Six small valves on a moving head switch vacuum and blow-off air to six suction nozzles. They need a common body that feeds them. 300 a year.

Datum: the valves' seating face, and their lower edge as height 0.
- Valves sit side by side at 30 mm pitch. Each has vacuum at height 12, blow-off at 26 and its outlet at 35 mm. Its two M3 screws are 11 mm left at height 4 and 11 mm right at height 41.
- Above each valve an M5 filter screws in from the top and takes the outlet.
- The body hangs between two side plates 200 mm apart. M4 screws come through them 23 mm behind the face, at heights 6 and 39.
- Supply fittings and plugs, M8, enter through openings in those plates, centred 10 mm behind the face.
- Vacuum 0.8 bar, blow-off 0.5 bar.
- Moving spindles start 50 mm behind the face. Weight counts.

Two channels must run the full 200 mm past all six valves. Drilled, they would be 29 diameters deep. I extrude them with the body instead, as a 30 x 48 mm profile in 6063-T6, cut to length. 300 bodies use 60 m of it.

The channels are 6.8 mm, the core size for M8, so their ends are tapped as they come. Each has 36 mm² of area; the six 2 mm ports that it feeds add up to 19 mm², so the last valve is not starved.

From the face, 2 mm holes reach the two channels behind every valve. A third hole at outlet height meets a vertical bore from the top, tapped M5 for the filter. That bore is 12 mm behind the face and ends above the blow-off channel.

The M4 end threads sit in the solid rear part of the profile. At 30 mm deep, the body stays 20 mm clear of the spindles.

CAD program (FreeCAD, mm):

```python
"""Manifold. Extruded with its two galleries: vacuum below, blow-off air above.

Drawn where it sits in the machine: the valves' seating face is y = -60 and looks to -y; height 0 is z = 1125, 1 mm above the body's underside.
"""

import math
import FreeCAD as App
import Part
from FreeCAD import Vector

X, Y, Z = "x", "y", "z"


def pm(half, centre=0):
    return (centre - half, centre + half)


def row(pitch, count, centre=0):
    return [centre + pitch * (k - (count - 1) / 2) for k in range(count)]


def grid(us, vs):
    return [(u, v) for u in us for v in vs]


PITCH = {2: 0.4, 3: 0.5, 4: 0.7, 5: 0.8, 6: 1, 8: 1.25, 10: 1.5}
SPINDLE_PITCH = 30
SPINDLE_X = row(SPINDLE_PITCH, 6)
HEAD_HALF = 100
MANIFOLD_Y, MANIFOLD_Z, GALLERIES, GALLERY_D = (-60, -30), (1124, 1172), grid([-50], (1137, 1151)), 6.8
MANIFOLD_END_SCREWS, VALVE_SCREWS, OUTLET = grid([-37], (1131, 1164)), [(-11, 1129), (11, 1166)], (-48, 1160)


def point(axis, centre, along):
    u, v = centre
    return {X: Vector(along, u, v), Y: Vector(u, along, v), Z: Vector(u, v, along)}[axis]


def rods(axis, centres, d, ends):
    way = point(axis, (0, 0), ends[1] - ends[0])
    return [Part.makeCylinder(d / 2, way.Length, point(axis, centre, ends[0]), way) for centre in centres]


def holes(body, axis, centres, d, ends):
    return body.cut(rods(axis, centres, d, ends))


def tapped(body, axis, centres, m, ends):
    """Blind threads; the core hole runs three pitches deeper."""
    body = holes(body, axis, centres, m, ends)
    return holes(body, axis, centres, round(m - PITCH[m] + 0.001, 1), (ends[0], ends[1] + math.copysign(3 * PITCH[m], ends[1] - ends[0])))


def moved(points, centre):
    return [(u + centre[0], v + centre[1]) for u, v in points]


face, top = MANIFOLD_Y[0], MANIFOLD_Z[1]
part = Part.makeBox(
    2 * HEAD_HALF,
    MANIFOLD_Y[1] - MANIFOLD_Y[0],
    MANIFOLD_Z[1] - MANIFOLD_Z[0],
    Vector(-HEAD_HALF, MANIFOLD_Y[0], MANIFOLD_Z[0]),
)
part = holes(part, X, GALLERIES, GALLERY_D, pm(HEAD_HALF))
part = holes(part, Y, [(x, z) for x in SPINDLE_X for _, z in GALLERIES], 2, (face, GALLERIES[0][0]))
part = holes(part, Y, grid(SPINDLE_X, [OUTLET[1]]), 2, (face, OUTLET[0]))
part = holes(part, Z, grid(SPINDLE_X, [OUTLET[0]]), 5, (top, top - 7))
part = holes(part, Z, grid(SPINDLE_X, [OUTLET[0]]), 4.2, (top, OUTLET[1] - 2))
part = tapped(part, Y, [p for x in SPINDLE_X for p in moved(VALVE_SCREWS, (x, 0))], 3, (face, face + 6))
for side in (-1, 1):
    part = holes(part, X, GALLERIES, 8, (side * HEAD_HALF, side * (HEAD_HALF - 8)))
    part = tapped(part, X, MANIFOLD_END_SCREWS, 4, (side * HEAD_HALF, side * (HEAD_HALF - 8)))

result = part.removeSplitter()
Part.show(result)
```
